A spacecraft's dish antenna is a bonded sandwich, and this part closes its rear.

- Front face: a paraboloid of 400 mm focal length and 1,016 mm diameter, flat within 62 mm of its axis, on a thin metal skin.
- This part's front surface lies 8.55 mm behind that face, measured square to it, and is bonded to a honeycomb core and to a solid disc in the flat middle.
- A bracket behind the middle is held by four M4 screws at (±26, ±28) mm.
- A cable sleeve of 12 mm passes through, parallel to the axis, at 327 mm radius and 168° round from +x.
- Bending moment at the bracket during launch: 55 N m.
- Low mass matters; sunlight from one side heats the dish.
- 2 a year.

Two a year can't pay for a press die, but this shape is round and shallow, so I spin it over a simple form. The sheet is 5052-H32, 0.61 mm thick. It runs parallel to the front face, and so ends a little wider, at about 1,026 mm.

The skin works as one flange of the sandwich. With 8.55 mm between the skins, 55 N m becomes 6.4 kN. If only the flat carried it, 111 mm wide at a row of screws, less two holes, the section would be 62 mm² and the stress 104 MPa, a good half of yield. The curved part around it helps.

Air shut in the honeycomb is a hazard. In space it would press the skins apart with 0.1 MPa, some 90 kN over the whole dish, and more in sunlight, and could lift them wherever the glue has a gap. Vents in this skin alone would have to meet every one of thousands of cells. So I ask the core's designer for perforated honeycomb, with pinholes through the walls of every cell, and leave the sandwich's rim unsealed all round. The air then passes from cell to cell and out at the rim, and this skin needs no vents. Nothing may be bonded before that core is in hand: with a closed one the hazard remains.

The middle stays flat out to 62 mm, so that disc and bracket clamp without shims. A jig places the four 4.5 mm screw holes and the 12 mm cable hole. A 10 mm hole marks the centre. The rim is too thin for a chamfer mill and is deburred by hand.

CAD program (CadQuery, mm):

```python
"""Dish back."""

import math
import cadquery as cq

DISH_D, DISH_FOCUS, DISH_FLAT = 1016, 400, 62
DISH_SKIN = 0.61
DISH_CORE = 7.94
DISH_T = 2 * DISH_SKIN + DISH_CORE
DISH_SCREWS = [(x, y) for x in (-26, 26) for y in (-28, 28)]
DISH_FLOOR = DISH_FLAT**2 / (4 * DISH_FOCUS)
COAX_R, COAX_AZIMUTH = 327, 168
CLEARANCE = {3: 3.4, 4: 4.5, 5: 5.5, 6: 6.6}


def polar(radius, angle):
    return radius * math.cos(math.radians(angle)), radius * math.sin(math.radians(angle))


def drill(z, at, d, depth):
    return cq.Workplane("XY", origin=(0, 0, z)).pushPoints(at).circle(d / 2).extrude(-depth)


def parabola(r):
    return r * r / (4 * DISH_FOCUS)


front = DISH_SKIN + DISH_CORE
back = DISH_T
hole = 10


def behind(r, depth):
    slope = math.atan(r / (2 * DISH_FOCUS))
    return r + depth * math.sin(slope), parabola(r) - depth * math.cos(slope)


radii = [DISH_FLAT + (DISH_D / 2 - DISH_FLAT) * k / 4 for k in range(5)]
near, far = ([behind(r, depth) for r in radii] for depth in (front, back))

layer = (
    cq.Workplane("XZ")
    .moveTo(*near[0])
    .threePointArc(near[1], near[2])
    .threePointArc(near[3], near[4])
    .lineTo(*far[4])  # the rim; the sandwich stays unsealed here, so that its perforated core can vent
    .threePointArc(far[3], far[2])
    .threePointArc(far[1], far[0])
    .lineTo(hole / 2, far[0][1])
    .lineTo(hole / 2, near[0][1])
    .close()
    .revolve(360, (0, 0), (0, 1))
    .cut(drill(DISH_FLOOR + 1, DISH_SCREWS, CLEARANCE[4], DISH_T + 2))
    .cut(drill(parabola(COAX_R) + 10, [polar(COAX_R, COAX_AZIMUTH)], 12, 30))
)

result = layer
```
